- Raises a machine's upper arm by handwheel through 390 mm, and must hold it at any height.
- Heights are from the column's top face.
- Bronze nut Tr20 x 4, thread 40 mm long; its underside travels from -510 to -120.
- The screw is lowered in through a 22 mm hole and the nut.
- Thrust bearing: bore 20, top at -14. The thrust collar on it has a 20 mm bore and ends at -0.2; a 5 x 30 mm dowel crosses it at -7.1.
- Bush: bore 18, from +4 to +22.
- Handwheel hub: bore 14, 5 mm key, from +23 to +45; an M10 nut holds it.
- Stop collar below -510: bore 14, length 14; an M5 screw crosses it.
- Load: the arm, about 450 N (estimate). Worst case, 100 N on the 51 mm crank against a stop: 5,100 N mm / (9 mm x tan 12.6°) = 2.5 kN.
- Greased monthly; 60 a year.

The arm must stay where it is left. A Tr20 x 4 thread has a lead angle of arctan(4 / (π x 18)) = 4°, less than the roughly 8.5° of friction between greased steel and bronze, so it locks itself.

The screw is turned from C45 and blackened, 581 mm long. The thread runs from -510 to -34 and covers the nut's whole way. The arm's weight hangs from the bearing at the top, so it pulls the thread straight, and the lower end runs free.

Diameters step down both ways. The 14 mm journal below passes through the nut; above, 20, 18, 14 and 10 mm let each part slide on from the top. The thrust collar is a separate piece, pinned on, which spares turning a 31 mm bar down to 20.

The thrust's weakest section is the 14 mm journal, where the stop collar's M5 screw crosses it: 2,500 N / (154 - 70) mm² = 30 N/mm².

CAD program (OpenSCAD, mm):

```openscad
// Lift screw. Tr20 x 4; it hangs by its collar on the thrust bearing. Both threads end in a relief.

$fn = 96;
eps = 0.01;

KEY = [5, 3];  // DIN 6885, width 5: height, depth in shaft

LIFT_RANGE = [-100, 290];
COLUMN_TOP = 1560;
LIFT_NUT_Z = 1150;  // underside
LIFT_END = LIFT_NUT_Z + LIFT_RANGE[0] - COLUMN_TOP;
THRUST_SEAT = -24;
LIFT_WHEEL_Z = [23, 45];
LIFT_KEY_Z = 34;
LIFT_COLLAR_Z = [THRUST_SEAT + 10, -0.2];
LIFT_BUSH = 18;
LIFT_THREAD = [LIFT_END, THRUST_SEAT - 10];
LIFT_STUD = [LIFT_WHEEL_Z[1] + 1.5, LIFT_WHEEL_Z[1] + 12];
LIFT_D = 20;
LIFT_TURN = -51;
STOP_COLLAR_Z = [LIFT_END - 14, LIFT_END];  // the nut lands on this collar
STOP_JOURNAL = 14;
STOP_COLLAR_SCREW = 5;
LIFT_COLLAR_PIN = [5, 30];  // diameter, length

// A shaft along z from start, in steps of [diameter, up to z], both ends chamfered.
module stepped(start, steps, edge = 0.5) {
    last = len(steps) - 1;
    r0 = steps[0][0] / 2;
    r1 = steps[last][0] / 2;
    end = steps[last][1];
    rotate_extrude()
        polygon([
            [0, start],
            [r0 - edge, start],
            [r0, start + edge],
            for (i = [0 : last - 1]) each [
                [steps[i][0] / 2, steps[i][1]],
                [steps[i + 1][0] / 2, steps[i][1]]
            ],
            [r1, end - edge],
            [r1 - edge, end],
            [0, end]
        ]);
}

// In a shaft on the z axis, toward +y.
module key_seat(d, width, length, z) {
    translate([0, d / 2 - KEY[1], z])
        rotate([-90, 0, 0])
            linear_extrude(KEY[0])
                hull()
                    for (y = [-1, 1] * (length - width) / 2)
                        translate([0, y]) circle(d = width);
}

// Dowel hole, 2 deeper than the pin.
module ream(pin) {
    translate([-pin[1] / 2, 0, (LIFT_COLLAR_Z[0] + LIFT_COLLAR_Z[1]) / 2])
        rotate([0, 90, 0])
            cylinder(d = pin[0], h = pin[1] + 2);
}

// Tapped hole through the stop journal.
module tap(d, through) {
    translate([0, 0, (STOP_COLLAR_Z[0] + STOP_COLLAR_Z[1]) / 2])
        rotate([0, 0, -LIFT_TURN])
            rotate([90, 0, 0])
                cylinder(d = d, h = through + 2 * eps, center = true);
}

difference() {
    stepped(STOP_COLLAR_Z[0], [
        [STOP_JOURNAL - 0.02, LIFT_END],
        [LIFT_D, LIFT_THREAD[1]],
        [15, LIFT_THREAD[1] + 8],
        [LIFT_D - 0.02, LIFT_COLLAR_Z[1]],
        [LIFT_BUSH - 0.04, LIFT_WHEEL_Z[0]],
        [14, LIFT_WHEEL_Z[1] - 1],
        [7.7, LIFT_STUD[0]],
        [10, LIFT_STUD[1]]
    ], edge = 1);
    key_seat(14, 5, 16, LIFT_KEY_Z);
    ream(LIFT_COLLAR_PIN);
    tap(STOP_COLLAR_SCREW, through = STOP_JOURNAL);
}
```
